A camera drone looks ahead in the dark with a LiDAR behind its nose, and this part closes the opening in front of it, hides the sensor and lets its near-infrared beam out and back. Measured with x from the mid-plane, y forward and z up, the opening runs through a 1.2 mm wall and is a trapezium, about 34.5 mm wide at z = 68.55 and 26.5 mm at z = 78.05, with corners of about 1.4 mm radius; the nose around it is an arc of 170 mm radius in plan, with its crest at y = 90.9 on z = 65, and leans back 2° as it rises. The LiDAR's flat face, 22 x 7 mm, stands at y = 87.85 and is centred on z = 73.3; the part sees wind, dust and fingers, and 300,000 are needed a year.

The beam decides the material: a dark polycarbonate that passes near infrared, injection moulded in a polished tool so that both faces come out clear.

The front continues the nose's arc and lean, so the skin runs on without a step. The back follows it at an even 1.9 mm, as an arc of 168.1 mm radius on z = 65 about the same centre, with the same 2° lean. It clears the sensor's flat face by about 0.4 mm at the upper corners and 1.0 mm low in the middle. The window is deeper than the 1.2 mm wall, so the wall's full edge serves as a glue face.

The even thickness is there for the beam, which a flat back would bend. With a refractive index of about 1.57 the window would then be a lens in plan, of 170 / 0.57 = 298 mm focal length: light that passes 11 mm from the middle, at the end of the sensor's face, would be turned inward by 11 / 298 rad, or 2.1°, and the lean would turn all of it down by 0.57 x 2° = 1.1°.

The outline is 0.05 mm smaller than the opening on every side. That leaves room for a thin film of adhesive and centres the part without ribs or clips, which would stand in the sensor's view. The corners keep a radius of 1.4 mm to follow those of the opening.

CAD program (CadQuery, mm):

```python
"""LiDAR window."""

import math
import cadquery as cq

SEAM_Z = 65  # the widest line, where the upper skin meets the frame
NOSE_Y = 90.9
NOSE_R = 170
LIDAR_WINDOW, LIDAR_WINDOW_T = [(13.2, 78), (17.2, 68.6)], 2.9  # x, z; the window keeps within this depth behind the nose's crest
LIDAR_PANE_T = 1.9  # even all over, as the window would else be a lens to the beam


def tan(degrees):
    return math.tan(math.radians(degrees))


def whole(half):
    """An outline from its right half."""
    return [*half, *((-x, z) for x, z in reversed(half))]


def lidar_opening(y0, y1):
    return (
        cq.Workplane("XZ", origin=(0, y0, 0))
        .polyline(whole(LIDAR_WINDOW))
        .close()
        .extrude(y0 - y1)
        .edges("|Y")
        .fillet(1.4)
    )


def make_lidar_window():
    top_r = NOSE_R - (95 - SEAM_Z) * tan(2)
    nose = (
        cq.Workplane("XZ", origin=(0, NOSE_Y - NOSE_R, 0))
        .polyline([
            (NOSE_R - LIDAR_PANE_T, SEAM_Z),
            (NOSE_R, SEAM_Z),
            (top_r, 95),
            (top_r - LIDAR_PANE_T, 95),  # the back follows the front
        ])
        .close()
        .revolve(360, (0, 0, 0), (0, 1, 0))
    )
    return lidar_opening(NOSE_Y - LIDAR_WINDOW_T, 95).intersect(nose)


result = make_lidar_window()
```
